- Body of a bench syringe pump: carries drive, guides and touch screen. 400 a year.
- Datum: deck top; x from mid-width, y rearwards from the lead screw.
- Two rails, y ±50: seven M3 screws each, 20 mm pitch about x −9.
- End plate: M4 from below at x −90, y ±22 and ±58.
- Syringe block: M4 from below at (90, ±58), (74, −45), (74, 13), (74, 45).
- Through the deck: 14 mm collars at (82, ±73); belt within x 80 to 95, y −5 to 29.
- Front screen: board 128 × 72, M3 screws on 120 × 56, opening 97 × 56 centred 3 mm above them.
- Rear: switch 19.4 × 13.1, M12 jack, M6 earth stud.
- Clamp posts sink 78 mm below the deck top.
- Separate side walls and a removable flat cover close it.
- Rails pass on up to 9.6 N m of twist.
- Spills, ethanol; must conduct to earth.
- Room: 220 wide, 265 deep.

The body must conduct to earth and carry many screw points, at 400 a year. A moulded shell needs a costly tool and does not conduct. I laser cut one blank of 1.2 mm DC01 and bend it into front lip, sloping fascia, deck and back, with powder coat against spills. The coat insulates, so a 12 mm circle round the earth stud's hole must be masked on the inside, where washer and nut need bare steel.

All bends share an inner radius of 1.2 mm, so one punch does them. The body is 200 mm wide and 239 deep. It is 80.8 mm high, which leaves just over 1.5 mm between the rear flange and a post that sinks 78.

The fascia slopes at 45 degrees, to face a user who looks down on the bench. Its 92 mm slope takes the 72 mm screen board.

Front and back end in 16 mm return flanges that stiffen the open underside and give the cover a seat. Their ends are mitred and notched, to leave room for flanges on the side walls. Rail and screen holes are 4.2 mm, for clinched M3 nuts and standoffs, because 1.2 mm sheet is too thin to tap.

CAD program (build123d, mm):

```python
"""Housing. z = 0 is the bench under the feet, so the deck top, the brief's datum, lies at z = 88; x and y are the brief's."""

from math import radians, tan
from build123d import *

WIDTH, FRONT, BACK, DECK, LIP = 200, -152, 87, 88, 23
SHEET, BEND_R = 1.2, 1.2
SLOPE = 45
KNEE = FRONT + (DECK - LIP) / tan(radians(SLOPE))
FOOT_H = 6
BASE = FOOT_H + SHEET
FLANGE, NOTCH_W, NOTCH_H = 16, 4, 3  # mitred return flanges and their corner reliefs
CLINCH_D = 4.2
SCREEN_UP = 3
PANEL_CUT = (97, 56)
DISPLAY_SCREWS = [(u, v) for u in (-60, 60) for v in (-28, 28)]
REAR_Z, SWITCH_X, JACK_X, EARTH_X = 44, -29, -58.5, -79
SWITCH_CUT = (19.4, 13.1)
JACK_CUT = 12.5
CLEAR = {3: 3.4, 4: 4.5, 6: 6.6, 8: 9}
PLATE_X = -91
PLATE_SCREWS = [(1, y) for y in (-58, -22, 22, 58)]
BLOCK_X = 82
BLOCK_SCREWS, BRACKET_SCREWS = [(8, -58), (8, 58), (-8, -45)], [(-8, 13), (-8, 45)]
PADS = BLOCK_SCREWS + BRACKET_SCREWS
POCKET_X = 5.5
POCKET_W = 15
RAIL_X = -9
RAIL_Y = 50
RAIL_HOLES = [20 * i for i in range(-3, 4)]
RAIL_SCREWS = [(RAIL_X + x, y) for y in (-RAIL_Y, RAIL_Y) for x in RAIL_HOLES]
BELT_CUT = (POCKET_W, 34)
BELT_CUT_Y = 12
POST_Y = 73
POST_CUT = 14.8
CUT = Mode.SUBTRACT
FASCIA = Location((0, (FRONT + KNEE) / 2, (LIP + DECK) / 2), (SLOPE, 0, 0))
REAR = Location((0, BACK, REAR_Z), (-90, 0, 0))
CORNERS = [(FRONT, BASE), (FRONT, LIP), (KNEE, DECK), (BACK, DECK), (BACK, BASE)]


def mirrored(half):
    return half + [(-a, b) for a, b in reversed(half)]


def housing_section(inset=0):
    with BuildSketch() as section:
        Polygon(*reversed(CORNERS), align=None)
        fillet(section.vertices(), BEND_R + SHEET)
        if inset:
            offset(amount=-inset)
    return section.sketch


def flange_plan(wall):
    """A mitred return flange: (along the wall, inward from its outer face)."""
    end, mitre = wall / 2 - NOTCH_W, FLANGE - NOTCH_H
    return mirrored([(end, 0), (end, NOTCH_H), (end - mitre, FLANGE)])


def deck_holes():
    """(x, y, diameter) of each round hole in the deck."""
    return ([(x, y, CLINCH_D) for x, y in RAIL_SCREWS]
            + [(PLATE_X + x, y, CLEAR[4]) for x, y in PLATE_SCREWS]
            + [(BLOCK_X + x, y, CLEAR[4]) for x, y in PADS]
            + [(BLOCK_X, y, POST_CUT) for y in (-POST_Y, POST_Y)])


with BuildPart() as housing:
    with BuildSketch(Plane.YZ):
        add(housing_section())
        add(housing_section(SHEET), mode=CUT)
    extrude(amount=WIDTH / 2, both=True)
    with BuildSketch(Plane.XY.offset(BASE)):  # open underside
        with Locations((0, (FRONT + BACK) / 2)):
            Rectangle(WIDTH, BACK - FRONT)
        Polygon(*[(a, FRONT + b) for a, b in flange_plan(WIDTH)], align=None, mode=CUT)
        Polygon(*[(-a, BACK - b) for a, b in flange_plan(WIDTH)], align=None, mode=CUT)
    extrude(amount=NOTCH_H, mode=CUT)
    with BuildSketch(Plane.XY.offset(DECK)):
        for x, y, d in deck_holes():
            with Locations((x, y)):
                Circle(d / 2)
        with Locations((BLOCK_X + POCKET_X, BELT_CUT_Y)):
            RectangleRounded(*BELT_CUT, 2)
    extrude(amount=-SHEET, mode=CUT)
    with BuildSketch(Plane(FASCIA)):
        with Locations((0, SCREEN_UP)):
            Rectangle(*PANEL_CUT)
        with Locations(DISPLAY_SCREWS):
            Circle(CLINCH_D / 2)
    extrude(amount=-SHEET, mode=CUT)
    with BuildSketch(Plane(REAR)):
        with Locations((SWITCH_X, 0)):
            Rectangle(*SWITCH_CUT)
        for x, d in (JACK_X, JACK_CUT), (EARTH_X, CLEAR[6]):
            with Locations((x, 0)):
                Circle(d / 2)
    extrude(amount=-SHEET, mode=CUT)

result = housing.part
```
